This piece is the bow deck of a pool robot, its carrying grip and the catch for its lid. Datum: x astern from the hull's middle, z up from the keel, y from the centreline.

- Hull walls: faces at y ±115; 2.9 mm screws at x/z -255/152 and -208/152, 3 mm dowels at -216/152 and -246/152.
- Deck covers beside it end at y ±110; the deck's crown has radius 716 and its top at z 180.5.
- Lid: nose rests at z 170. Two sprung hooks, y 10 to 18 each side, point ahead and catch at x -210, z 154. Pegs 2 x 3.2 enter at x -199.5, y ±15. The lid strays 2 mm lengthwise.
- A front panel takes 2.9 mm screws from below at x -266, y ±94, z 163.

Pull: 100 N toward the bow. Fingers must also get under the lid's nose. Sun, chlorine, salt. 20,000 a year.

One ASA moulding does all three jobs, so grip and catch can't drift apart. The skin is 2.2 mm.

The hand hole is a funnel that runs down to z 143. Its walls stiffen the thin deck round the hole and give the fingers a deep face to pull on. The throat is about 33 mm wide. The upper chamfer tilts 12 degrees astern, so that fingers slide under the lid's nose. Four side screws share the 100 N, 25 N each, and dowel holes place the piece first; one of each pair is a slot, for the moulding's shrinkage.

The lid's hooks enter a slot whose front wall ends at z 154, where they catch. A 30 degree lead-in on its top edge, 3 mm deep, takes in a lid that has grown in the sun. The peg holes are 6 mm long for pegs of 2, which allows the 2 mm of stray either way.

CAD program (CadQuery, mm):

```python
"""Handle."""

import math
import cadquery as cq

WALL = 2.2
DRAFT = 1.0
RIB_DRAFT = 0.6
INSIDE_R, ROOT_R = WALL / 2, 0.5  # in the corners between walls, and at the roots of ribs
GAP = 0.2  # between mouldings that lie side by side
PILOT = 2.4
PILOT_DEPTH = 9
BOSS = 6
SCREW_RIB = 6  # a rib that takes a screw from the side
DOWEL, DOWEL_LENGTH = 3, 3  # moulded on; they place a piece before its screws go in
WALL_Y = 115  # inner faces of the pontoons
CROWN_Z, CROWN_R = 180.5, 716
SEAM_Y = 110
SPAN_Y = WALL_Y - GAP / 2  # ends of the cross members
HANDLE_Y = SEAM_Y - 0.5  # its seams leave room for the vestiges of the deck covers' gates
HANDLE = [(-292.5, 0, 700), (-275.5, HANDLE_Y, 0), (-198, HANDLE_Y, 0), (-203, 95, 10), (-189, 0, 500)]
HAND_HOLE, HAND_HOLE_Z = [(-276, 0, 300), (-264, 76, 24), (-211, 83, 17), (-219, 0, 500)], 143
HANDLE_SCREWS, HANDLE_DOWELS = [(-255, 152), (-208, 152)], [(-216, 152), (-246, 152)]  # (x, z)
NOSE_SEAT_X, NOSE_SEAT_R, NOSE_SEAT_Z, NOSE_RAMP, FUNNEL_TILT = -220.5, 275, 170, 14, 12
KEEPER, KEEPER_Z, KEEPER_DRAFT = (-210, -205, -22, 22), 154, 2
KEEPER_LEAD_IN, KEEPER_LEAD_IN_DEPTH = 30, 3
PEG_AT = (-199.5, 15)
PEG_HOLE = (3, 2.3)
FASCIA_SCREW = (-266, 94)
FASCIA_SEAT_Z = 163
HOOK_Y = (10, 18)
UP = (0, 0, 1)
DOWN = (0, 0, -1)
PORT = (0, -1, 0)


def lean(depth, draft=DRAFT):
    return abs(depth) * math.tan(math.radians(draft))


def corners(points):
    """Each corner (u, v, radius) with the unit vectors to its two neighbours."""
    for k, (u, v, *r) in enumerate(points):
        at = cq.Vector(u, v)
        back = cq.Vector(*points[k - 1][:2]) - at
        on = cq.Vector(*points[(k + 1) % len(points)][:2]) - at
        yield at, back.normalized(), on.normalized(), r[0] if r else 0


def outline(points, z):
    """A closed wire at height z through corners (u, v) or rounded corners (u, v, radius)."""
    sketch = cq.Workplane("XY", origin=(0, 0, z))
    for k, (at, back, on, r) in enumerate(corners(points)):
        half = back.getAngle(on) / 2
        reach = r / math.tan(half)
        start, end = at + back * reach, at + on * reach
        sketch = sketch.lineTo(start.x, start.y) if k else sketch.moveTo(start.x, start.y)
        if r:
            sketch = sketch.threePointArc(at + (back + on).normalized() * (r / math.sin(half) - r), end)
    return sketch.close()


def inset(points, by):
    """The same corners, moved inward (outward if negative)."""
    hand = math.copysign(1, sum(a[0] * b[1] - b[0] * a[1] for a, b in zip(points, [*points[1:], points[0]])))
    moved = []
    for at, back, on, r in corners(points):
        a, b = cq.Vector(back.y, -back.x) * hand, cq.Vector(-on.y, on.x) * hand
        to = at + (a + b) * (by / (1 + a.dot(b)))
        moved.append((to.x, to.y, max(r - by * math.copysign(1, on.cross(back).z * hand), 0.2) if r else 0))
    return moved


def both(half):
    """An outline that is symmetric in v, from its upper half."""
    return [*half, *((p[0], -p[1], *p[2:]) for p in half[::-1] if p[1])]


def pad(x0, x1, y0, y1, start, end, draft=0):
    """A rectangle extruded from the level start to end, tapering by draft."""
    width, length = x1 - x0, y1 - y0
    base = cq.Workplane("XY", origin=((x0 + x1) / 2, (y0 + y1) / 2, start)).rect(width, length)
    if not draft:
        return base.extrude(end - start)
    slimmer = 2 * lean(end - start, draft)
    return base.workplane(offset=end - start).rect(width - slimmer, length - slimmer).loft(ruled=True)


def peg(at, way, d, length, draft=DRAFT):
    """A round boss or hole of diameter d at its start, tapering by draft."""
    at, way = cq.Vector(at), cq.Vector(way)
    if draft:
        return cq.Workplane(obj=cq.Solid.makeCone(d / 2, d / 2 - lean(length, draft), length, at, way))
    return cq.Workplane(obj=cq.Solid.makeCylinder(d / 2, length, at, way))


def pilot(at, way, depth=PILOT_DEPTH, d=PILOT):
    """The cored hole for a thread-forming screw that enters at `at`."""
    return peg(cq.Vector(at) - cq.Vector(way) * 0.3, way, d, depth + 0.3, RIB_DRAFT)


def across(shape):
    """The shape and its mirror image on the port side."""
    return shape.mirror("XZ", union=True)


def is_inside_corner(edge, shape):
    """Whether two faces fold toward each other at this edge by more than 30 degrees."""
    faces = edge.ancestors(shape, "Face").Faces()
    if len(faces) != 2:
        return False
    at = edge.positionAt(0.5)
    a, b = [face.normalAt(at) for face in faces]
    return a.cross(b).Length > 0.5 and any(solid.isInside(at + (a - b) * 0.01) for solid in shape.Solids())


def near(level, by=0.05):
    return level - by, level + by


def round_roots(body, radius=ROOT_R, x=(-400, 400), y=(-400, 400), z=(-400, 400)):
    """Fillets the inside corners whose middles lie in these spans; the span of y holds on both sides."""
    shape = body.val()

    def chosen(edge):
        at = edge.positionAt(0.5)
        within = x[0] < at.x < x[1] and y[0] < abs(at.y) < y[1] and z[0] < at.z < z[1]
        return within and is_inside_corner(edge, shape)

    return body.edges().filter(chosen).fillet(radius)


def under_crown(depth):
    """All that lies this far under the middle deck's top."""
    r, edge = CROWN_R - depth, WALL_Y + 40
    low = CROWN_Z - CROWN_R + math.sqrt(r * r - edge * edge)
    return (
        cq.Workplane("YZ", origin=(-330, 0, 0))
        .moveTo(-edge, low)
        .threePointArc((0, CROWN_Z - depth), (edge, low))
        .lineTo(edge, 60)
        .lineTo(-edge, 60)
        .close()
        .extrude(660)
    )


def hand_hole(grow, bottom):
    """The funnel that the fingers go through; its chamfer falls astern, so that they get under the lid's nose."""
    rows = ((185, -6, FUNNEL_TILT), (173 - grow / 2, 5.5, FUNNEL_TILT), (bottom, 11.5, 0))
    x = HAND_HOLE[1][0]
    wires = [
        outline(inset(both(HAND_HOLE), by - grow), z).val().rotate(cq.Vector(x, 0, z), cq.Vector(x, 1, z), tilt)
        for z, by, tilt in rows
    ]
    return cq.Workplane(obj=cq.Solid.makeLoft(wires, True))


def handle_top(depth):
    """All under the handle's top, which slopes down to the seat of the lid's nose."""
    return under_crown(depth).cut(peg((NOSE_SEAT_X + NOSE_SEAT_R, 0, NOSE_SEAT_Z - depth), UP, 2 * NOSE_SEAT_R, 14, NOSE_RAMP - 90))


def keeper_slot(grow):
    """The T-shaped slot that the lid's hooks enter; they catch under its front wall."""
    front, back, _, half = KEEPER
    plan = inset(both([(front, half, ROOT_R), (back, half, ROOT_R), (back, 4), (back + 3, 4)]), -grow)
    start, end = KEEPER_Z - (0 if grow else 0.1), NOSE_SEAT_Z + (-1 if grow else 1)
    wires = [outline(plan, start).val(), outline(inset(plan, lean(end - start, -KEEPER_DRAFT)), end).val()]
    return cq.Workplane(obj=cq.Solid.makeLoft(wires, True))


def keeper_lead_in():
    """A chamfer on the keeper's front edge; it takes in the hooks of a lid that the sun has lengthened."""
    front, half = KEEPER[0], HOOK_Y[1] + 1
    return pad(front, front + 2, -half, half, NOSE_SEAT_Z - KEEPER_LEAD_IN_DEPTH, NOSE_SEAT_Z + 1, -KEEPER_LEAD_IN)


x0, x1 = HANDLE_SCREWS[0][0] - 12, HANDLE_SCREWS[1][0] + 5
handle = handle_top(0).cut(handle_top(WALL)).intersect(outline(both(HANDLE), 160).extrude(25))

# ledges under the deck covers, side walls and screw ribs
ledge = pad(x0, x1, SEAM_Y - 3, SPAN_Y, 160, 180).intersect(under_crown(WALL + 0.3).cut(under_crown(2 * WALL + 0.3)))
link = pad(x0, x1, SEAM_Y - 3, HANDLE_Y, 160, 180).intersect(handle_top(1).cut(under_crown(WALL + 1)))
side_wall = pad(x0 + 0.3, x1 - 0.3, SPAN_Y - WALL, SPAN_Y - 0.05, 168, 147, RIB_DRAFT)
handle = handle.union(across(ledge)).union(across(link)).union(across(side_wall))
handle = round_roots(handle, x=near((x0 + x1) / 2, 10), y=(SEAM_Y - 4, SPAN_Y - 1))
under_top = under_crown(WALL + 1).union(pad(x0, x1, 2 - SEAM_Y, SEAM_Y - 2, 160, 171))
for x, z in HANDLE_SCREWS:
    rib = pad(x - SCREW_RIB / 2, x + SCREW_RIB / 2, SPAN_Y - 10.5, SPAN_Y - 1, 171, z - 4, RIB_DRAFT)
    handle = handle.union(across(rib.intersect(under_top)))
handle = handle.union(across(peg((*FASCIA_SCREW, 173), DOWN, BOSS + 0.3, 173 - FASCIA_SEAT_Z)))

handle = handle.union(hand_hole(WALL, HAND_HOLE_Z).intersect(handle_top(WALL / 2)))
handle = round_roots(handle, INSIDE_R, y=(-1, 100), z=(NOSE_SEAT_Z + 2, CROWN_Z))  # the funnel's root under the crown, and under the seat
handle = round_roots(handle, y=(-1, 90), z=near(NOSE_SEAT_Z - WALL))
handle = handle.union(keeper_slot(1.8))
handle = round_roots(handle, x=(KEEPER[0] - 2.5, KEEPER[1] + 6), y=(-1, KEEPER[3] + 3), z=near(NOSE_SEAT_Z - WALL))
handle = handle.cut(hand_hole(0, HAND_HOLE_Z - 0.5)).cut(keeper_slot(0)).cut(keeper_lead_in())

(peg_x, peg_y), (half_x, half_y) = PEG_AT, PEG_HOLE
handle = handle.cut(across(pad(peg_x - half_x, peg_x + half_x, peg_y - half_y, peg_y + half_y, 164, 172)))
for x, z in HANDLE_SCREWS:
    handle = handle.cut(across(pilot((x, SPAN_Y, z), PORT)))

# the second dowel hole is a slot, by as much as the member's length may stray
(dowel_x, dowel_z), (slot_x, slot_z) = HANDLE_DOWELS
stray = 0.004 * abs(slot_x - dowel_x)
dowel_hole = peg((dowel_x, SPAN_Y + 0.3, dowel_z), PORT, DOWEL + 0.1, DOWEL_LENGTH + 0.8, 0)
dowel_slot = (
    cq.Workplane("XZ", origin=(slot_x, SPAN_Y + 0.3, slot_z))
    .rect(DOWEL + 0.1 + 2 * stray, DOWEL + 0.1)
    .extrude(DOWEL_LENGTH + 0.8)
    .edges("|Y")
    .fillet(DOWEL / 2)
)
handle = handle.cut(across(dowel_hole)).cut(across(dowel_slot))
handle = handle.cut(across(pilot((*FASCIA_SCREW, FASCIA_SEAT_Z), UP)))

result = handle
```
